- When a 10 kV fuse blows, a striker shoots up from its end. This finger turns that stroke into 5.5 degrees on a trip shaft, which opens the switch.
- Datum: the shaft's axis. The shaft is 20 mm thick, insulating, and drilled crosswise for a level 4 mm pin.
- Fuse: upright, its axis 152 mm to the left, its live end face, 45 mm across, 150 mm below the shaft's axis.
- Over the fuse hangs a live terminal. Its near end is 132 mm to the left with its underside 110 mm down; a bolt head on the fuse's axis, 18.5 mm across its corners, reaches 121 mm down.
- Force at the striker: 33 N, from the 5 N m that trips the shaft.
- Live metal to earth needs 240 mm of creepage, shared with the shaft.
- 600 a year, three to a substation.

The toe nearly touches a live fuse, so the finger has to insulate. I rout it from 10 mm glass-epoxy laminate.

It drops from its hub and then runs level over the fuse, with the sole 2 mm above the end face. A straight sloping arm would rise into the terminal as it lifts.

There are 29 mm between the fuse and the bolt head. The toe tapers to 9 mm at its tip, because it also needs its 2 mm gap and about 16 mm of lift: 27 mm in all. Toward the knee it grows to 24 mm. The lift also swings the toe 13 mm outward and brings a thicker part under the bolt head's near edge, so only 0.7 mm stays free there. The bending stress stays low: 33 x 72/687 = 3.5 MPa.

The hub is 36 mm square with a bore of 20.2 mm and a 4 mm cross hole, so a pin makes it turn with the shaft.

Creepage starts at the rim of the fuse's end face, on the shaft's side and just 2 mm under the sole. From there to the shaft the surface measures about 205 mm. The insulating shaft has to add the rest.

The model, in build123d:

```python
"""Trip finger. Its toe lies over a fuse's striker."""

from math import cos, radians, sin
from build123d import *

SWITCH_Z = 1350
TERMINAL_H = 245
SWITCH_STEP = 60
TERMINAL_DROP = 65
CAM_R = 70
INTERLOCK_LIFT = 18
NOTCH_ANGLE = 2 * SWITCH_STEP - 90
LATCH_ROLLER_D = 16
TRIP_PROP = 200
TRIP_SHAFT_D = 20
TRIP_HUB = 36
TRIP_PIN_D = 4
FINGER_T = 10
STRIKER_GAP = 2
FUSE_BODY = 292
FUSE_CAP_L = 33
FUSE_Z = SWITCH_Z - TERMINAL_H - TERMINAL_DROP - (FUSE_BODY + FUSE_CAP_L) / 2
ORIGIN = (0, 0, 0)
CUT = Mode.SUBTRACT
X, Y, Z = Vector(1, 0, 0), Vector(0, 1, 0), Vector(0, 0, 1)


def polar(radius, angle):
    return radius * cos(radians(angle)), radius * sin(radians(angle))


def facing(point, z_dir, x_dir=None):
    """A place at a point, with its z axis along z_dir."""
    z_dir = Vector(z_dir)
    return Location(Plane(origin=point, x_dir=x_dir or (Y if abs(z_dir.X) > 0.1 else X), z_dir=z_dir))


def outline(points):
    return Face(Wire.make_polygon([Vector(*p) for p in points]))


def run(section, axis, start, end, mode=Mode.ADD):
    """Extrudes a section along an axis. Its points are (y, z) for X, (x, z) for Y and (x, y) for Z."""
    plane = Plane.YZ if axis is X else Plane.XZ if axis is Y else Plane.XY
    extrude(Pos(axis * start) * (plane * section), amount=end - start, dir=axis, mode=mode)


def holes(points, d, axis=Z, length=20, mode=CUT):
    """Round holes along an axis, each centred on its point."""
    with Locations(*[facing(p, axis) for p in points]):
        Cylinder(d / 2, length, mode=mode)


def both(half):
    return -half, half


def latch_roller(y):
    """Centre of the roller that holds the switch closed, from the switch's axis."""
    x, z = polar(CAM_R - INTERLOCK_LIFT + LATCH_ROLLER_D / 2, NOTCH_ANGLE)
    return Vector(x, y, z)


def trip_axis(y):
    """The trip shaft's axis, from the switch's axis, which lies straight above the fuse."""
    x, z = polar(TRIP_PROP, NOTCH_ANGLE - 90)
    return latch_roller(y) + (x, 0, z)


pivot, half = trip_axis(0), TRIP_HUB / 2
toe, sole = -pivot.X - 8, FUSE_Z + FUSE_BODY / 2 + FUSE_CAP_L + STRIKER_GAP - SWITCH_Z - pivot.Z
with BuildPart() as part:
    run(outline([(toe, sole), (-30, sole), (half, -half), (half, half), (-half, half), (-half, -half), (-54, sole + 24), (toe, sole + 9)]), Y, *both(FINGER_T / 2))
    fillet(part.edges().filter_by(Axis.Y), 4)
    holes([ORIGIN], TRIP_SHAFT_D + 0.2, Y)
    holes([ORIGIN], TRIP_PIN_D, X, TRIP_HUB)

result = part.part
```
